Design the arm that carries one motor of a 5-inch quadcopter; 40,000 are needed a year, all alike, at no more than 14 g each. Along its axis from the inner root screw at 0, a second M3 screw stands at 21 mm, a 2.9 mm flat assembly key passes at 10.5 mm, and the motor axis is at 91.5 mm; the root is clamped between two flat plates, and must clear a 3 mm board screw at 7.3 mm behind the datum, 1.2 mm to either side, and a 5.7 mm screw head at 7.6 mm ahead, 10.6 mm to either side. The motor, 28 mm across, has M3 screws on 16 and 19 mm circles at 45° to the arm and needs a 7 mm centre hole; it pulls 12 N square to the arm, may move 0.5 mm, and often hits the ground first.

Stiffness for 14 g decides this part. It is routed from 4 mm carbon sheet with the warp along the arm, and weighs about 12 g; aluminium of the same shape would weigh about 21 g.

Bend from the outer screw, with the 14.2 mm shank, is 12 × 70.5³ / (3 × 60,000 × 75.7) = 0.31 mm. At 3 mm thick it would be 0.73 mm. The root swells to 18.8 mm at the outer screw, where the moment peaks, and stress there is 20 MPa.

Toward the inner end the root narrows, which clears the neighbouring screw head by 0.6 mm, and it stops 4.5 mm behind the inner screw, short of the board screw. Root holes of 3.1 mm hold the arm's direction within 0.27°.

Four radial slots fit both motor circles. Two prongs run on past the front slots and end 18.4 mm beyond the motor axis, so a wall ahead meets carbon before the 14 mm radius of the motor.

CAD program (OpenSCAD, mm):

```openscad
// Arm.

$fn = 96;

ARM_T = 4;
M3_HOLE = 3.2;  // 0.2 of play on the screws
LEAD_IN = 0.3;  // chamfer where a root screw enters, on the upper face only
MOTOR_CIRCLES = [16, 19];  // 22xx and 23xx motor bases: M3 on 16 x 16 and 16 x 19
MOTOR_BORE = 7;  // clears the clip on the motor's shaft
ROOT_PITCH = 21;  // inner to outer arm screw
ARM_REACH = 91.5;  // inner arm screw to motor axis
ROOT_SLOT = [10, 3];  // between the two root screws, for the assembly key
// Corners of the outline: x, y, radius
ROOT_END = [-4.5, 3.3, 4];  // the inner end clears the board screw and the neighbouring screw head
ROOT_HOLE = 3.1;  // a close fit: its two screws locate and clock the arm within 0.3 degrees
ROOT_NECK = [9, 7.4, 20];
ROOT_BELLY = [ROOT_PITCH, 9.6, 15];
SHANK_W = 14.2;
SHANK_START = 41;
SHANK_START_R = 150;
SHANK_END = 73.9;
SHANK_END_R = 22;
SHOULDER_L = 15.8;
SHOULDER_R = 3.5;
PRONG_ANGLE = 45;
PRONG_W = 13.7;
PRONG_REACH = 21.8;
PRONG_R = 4;
PRONG_ROOT_R = 3.5;
PRONG_FORK_R = 1.1;  // a little rounder, for a 2 mm cutter
ARC_STEPS = 24;  // segments in each arc of the outline
eps = 0.01;

ROOT_HOLES = [[0, 0], [ROOT_PITCH, 0]];

function polar(length, angle, origin = [0, 0]) =
    origin + length * [cos(angle), sin(angle)];

function on_pad(along, across, angle) =
    polar(across, angle + 90, polar(along, angle, [ARM_REACH, 0]));

function unit(v) = v / norm(v);

function xy(p) = [p[0], p[1]];

function flip(points) =
    [for (i = [len(points) - 1 : -1 : 0]) [points[i][0], -points[i][1]]];

function arc(centre, r, from, to) =
    [for (i = [0 : ARC_STEPS]) polar(r, from + (to - from) * i / ARC_STEPS, centre)];

// Arc of radius r that rounds the corner p between its neighbours a and b.
function round_off(a, p, b, r) =
    let (
        u = unit(a - p),
        v = unit(b - p),
        half = acos(u * v) / 2,
        centre = p + unit(u + v) * r / sin(half),
        start = p + u * r / tan(half) - centre,
        from = atan2(start[1], start[0]),
        turn = -sign(cross(u, v)) * (180 - 2 * half)
    )
    arc(centre, r, from, from + turn);

// Rounded end of the upper prong, on a circle about the motor axis.
function prong_tip() =
    let (
        across = PRONG_W / 2 - PRONG_R,
        along = sqrt(pow(PRONG_REACH - PRONG_R, 2) - pow(across, 2)),
        a = atan2(across, along),
        end = arc([ARM_REACH, 0], PRONG_REACH, PRONG_ANGLE + a, PRONG_ANGLE - a)
    )
    concat(
        arc(on_pad(along, across, PRONG_ANGLE), PRONG_R, PRONG_ANGLE + 90, PRONG_ANGLE + a),
        [for (i = [1 : ARC_STEPS - 1]) end[i]],
        arc(on_pad(along, -across, PRONG_ANGLE), PRONG_R, PRONG_ANGLE - a, PRONG_ANGLE - 90)
    );

module slot(pitch, d) {
    hull()
        for (side = [1, -1])
            translate([side * pitch / 2, 0]) circle(d = d);
}

// Holes for the arm screws, with a lead-in in the upper face at z.
module clamp_holes(points, d, z) {
    for (p = points)
        translate([p[0], p[1], 0]) {
            translate([0, 0, -eps]) cylinder(h = z + 2 * eps, d = d);
            translate([0, 0, z - LEAD_IN])
                cylinder(h = LEAD_IN + eps, r1 = d / 2, r2 = d / 2 + LEAD_IN + eps);
        }
}

module arm_outline() {
    half = PRONG_W / 2;
    edge = [
        ROOT_END, ROOT_NECK, ROOT_BELLY,
        [SHANK_START, SHANK_W / 2, SHANK_START_R],
        [SHANK_END, SHANK_W / 2, SHANK_END_R],
        concat(on_pad(SHOULDER_L, -half, PRONG_ANGLE + 90), [SHOULDER_R]),
        concat(on_pad(half, half, PRONG_ANGLE), [PRONG_ROOT_R])
    ];
    path = concat(
        [[ROOT_END[0], 0]],
        [for (corner = edge) xy(corner)],
        [on_pad(PRONG_REACH, half, PRONG_ANGLE)]
    );
    upper = concat(
        [for (i = [0 : len(edge) - 1])
            each round_off(path[i], path[i + 1], path[i + 2], edge[i][2])],
        prong_tip()
    );
    fork = on_pad(half, -half, PRONG_ANGLE);
    inner = on_pad(PRONG_REACH, -half, PRONG_ANGLE);

    polygon(concat(
        upper,
        round_off(inner, fork, [inner[0], -inner[1]], PRONG_FORK_R),
        flip(upper)
    ));
}

module arm_profile() {
    difference() {
        arm_outline();
        // the key passes here and through both clamping plates
        translate([ROOT_PITCH / 2, 0])
            slot(ROOT_SLOT[0] - ROOT_SLOT[1], ROOT_SLOT[1]);
        translate([ARM_REACH, 0]) {
            circle(d = MOTOR_BORE);
            for (i = [0 : 3])
                rotate(PRONG_ANGLE + i * 90)
                    translate([(MOTOR_CIRCLES[0] + MOTOR_CIRCLES[1]) / 4, 0])
                        slot((MOTOR_CIRCLES[1] - MOTOR_CIRCLES[0]) / 2, M3_HOLE);
        }
    }
}

difference() {
    linear_extrude(height = ARM_T) arm_profile();
    clamp_holes(ROOT_HOLES, ROOT_HOLE, ARM_T);
}
```
